In a toy's kick mechanism a small motor turns a 20-tooth wheel, module 0.5 and 20° pressure angle, once in 20 turns, and the wheel must not drive the motor back when the current is off. The motor's knurled shaft is 1 mm thick and 9 mm long, with a bearing boss on its first 1 mm; the wheel's axis lies 7.1 mm beside the shaft's line, square to it and 5.3 mm from the motor's face, and its straight teeth are 1.8 mm wide, with tips 5.35 mm from their axis. The motor reaches 15,000 rpm, and 1.3 mNm when it stalls, which puts about 2.3 N of thrust on the part; the yearly need is 100,000.

Twenty turns for twenty teeth means a worm with one start. Its lead is π × 0.5 = 1.57 mm.

At a pitch radius of 2.2 mm the thread climbs at only 6.5°. The wheel can't drive it back as long as friction is above about 0.11, which acetal on acetal normally exceeds. The low angle also lets the thread run on narrow straight teeth, so the wheel needs no helix.

The worm is moulded in acetal, split through its axis, with a slide for the bore. The bore is 0.95 mm and presses on the knurled shaft, with a lead-in at the motor's end. The thread's root leaves 1.1 mm of wall round it.

A length of 7 mm, centred on the wheel, fits between the motor's boss and the shaft's end. Both ends are coned over 1.5 mm, so the thread runs out without a thin edge.

The model, in build123d:

```python
"""Worm. One start, right-handed. z = 0 is its end away from the motor, and +Z points to the motor; its thread stands on +X one lead up, at z = 1.57."""

import math
from build123d import *

WORM_BORE_R = 0.475
MODULE = 0.5
PRESSURE_ANGLE = 20
WORM_R, WORM_L = 2.2, 7


def tan(degrees):
    return math.tan(math.radians(degrees))


def polar(radius, degrees, about=(0, 0)):
    return (about[0] + radius * math.cos(math.radians(degrees)), about[1] + radius * math.sin(math.radians(degrees)))


def turned(profile, at=Plane.XY):
    """A body of revolution from (radius, height) corners."""
    with BuildPart() as body:
        with BuildSketch(Plane.XZ):
            with BuildLine():
                Polyline(*profile, close=True)
            make_face()
        revolve(axis=Axis.Z)
    return at * body.part.solid()


SIDES = (1, -1)


def bore(at, radius, start, end, draft=0):
    """A hole that has its radius at end and a lead-in at start."""
    step, mouth = math.copysign(0.25, end - start), radius + abs(end - start) * tan(draft)
    return turned([(0, start), (mouth + 0.2, start), (mouth, start + step), (radius, end), (0, end)], at)


lead, root, tip = math.pi * MODULE, WORM_R - 1.25 * MODULE, WORM_R + 0.9 * MODULE
crest, flank = 0.4 / lead * 180, (tip - root) * tan(PRESSURE_ANGLE) / lead * 360
with BuildSketch() as section:
    with BuildLine():
        ThreePointArc(polar(tip, -crest), polar(tip, 0), polar(tip, crest))
        ThreePointArc(polar(root, crest + flank), polar(root, 180), polar(root, -crest - flank))
        for way in SIDES:
            Spline(*[polar(tip + (root - tip) * k / 6, way * (crest + flank * k / 6)) for k in range(7)])
    make_face()
with BuildPart() as worm:
    add(Solid.extrude_linear_with_rotation(Pos(0, 0, -lead) * section.sketch.face(), (0, 0, 0), (0, 0, 6 * lead), 6 * 360))
    add(turned([(0, 0), (root - 0.2, 0), (tip + 0.2, 1.5), (tip + 0.2, WORM_L - 1.5), (root - 0.2, WORM_L), (0, WORM_L)]), mode=Mode.INTERSECT)
    add(bore(Plane.XY, WORM_BORE_R, WORM_L, 0), mode=Mode.SUBTRACT)

result = worm.part
```
